Two side plates of a hand's palm must be held 19 mm apart, face to face, and on one of the two places the spacer is also the axle of the finger pair. Each plate has a round seat there, 5.0 mm across and 0.9 mm deep, and behind it 2.1 mm of metal with a countersunk hole for an M3 x 6 screw on the same axis. The fingers' bronze hub has a 5.0 mm bore that may close by a few hundredths when the fingers are pressed on. It is 18.8 mm long and swings through 47 degrees. When only the fingers meet something, it presses on the axle with about 600 N, spread over its length. Sweat and damp get in, and nobody will oil it often. Two per hand, so 200 a year.

The piece is spacer and axle at once, so length and surface matter most. I turn it from 303 stainless, which stands damp and runs well in bronze. It is 20.8 mm long: 19 mm plus both seats, so its ends set the plates' distance. The diameter is 4.94 mm, which leaves 0.06 mm for a hub bore that has closed a little.

With 600 N spread over 19 mm the bending stress is 600 x 19 / 8 / 11.8 = 121 MPa at mid-length. For that reason the M3 threads are blind, 6 mm deep from each end, and about 5 mm in the middle stays solid. The screws engage by 3.9 mm. Small 0.2 mm chamfers lead the ends into their seats.

CAD program (OpenSCAD, mm):

```openscad
// Post.

$fn = 96;

POST_PLAY = 0.06;
LEAD_IN = 0.3;
PITCH = 0.5;  // ISO coarse thread, M3
TAP_PAST = 3;  // a blind hole is drilled so many pitches past its thread
DRILL_POINT = 140;
GAP = 19;
INSIDE = GAP / 2;
POST_D = 5;
POST_SEAT = 0.9;
POST_THREAD = 6;
POST_END = INSIDE + POST_SEAT;
CHAMFER = 0.2;
eps = 0.01;

// A tapped blind hole, down from the origin: countersink, thread, tap drill and its point.
module tap(size, depth) {
    d = size - PITCH;
    mouth = size + LEAD_IN;
    drilled = depth + TAP_PAST * PITCH;
    point = d / 2 / tan(DRILL_POINT / 2);
    rotate_extrude()
        polygon([
            [0, eps],
            [mouth / 2 + eps, eps],
            [size / 2, (size - mouth) / 2],
            [size / 2, -depth],
            [d / 2, -depth],
            [d / 2, -drilled],
            [0, -drilled - point]
        ]);
}

module post_body(r, end) {
    rotate_extrude()
        polygon([
            [0, -end],
            [r - CHAMFER, -end],
            [r, -end + CHAMFER],
            [r, end - CHAMFER],
            [r - CHAMFER, end],
            [0, end]
        ]);
}

module post() {
    difference() {
        post_body((POST_D - POST_PLAY) / 2, POST_END);
        for (side = [1, -1])
            translate([0, 0, side * POST_END])
                rotate([side > 0 ? 0 : 180, 0, 0])
                    tap(3, POST_THREAD);
    }
}

post();
```
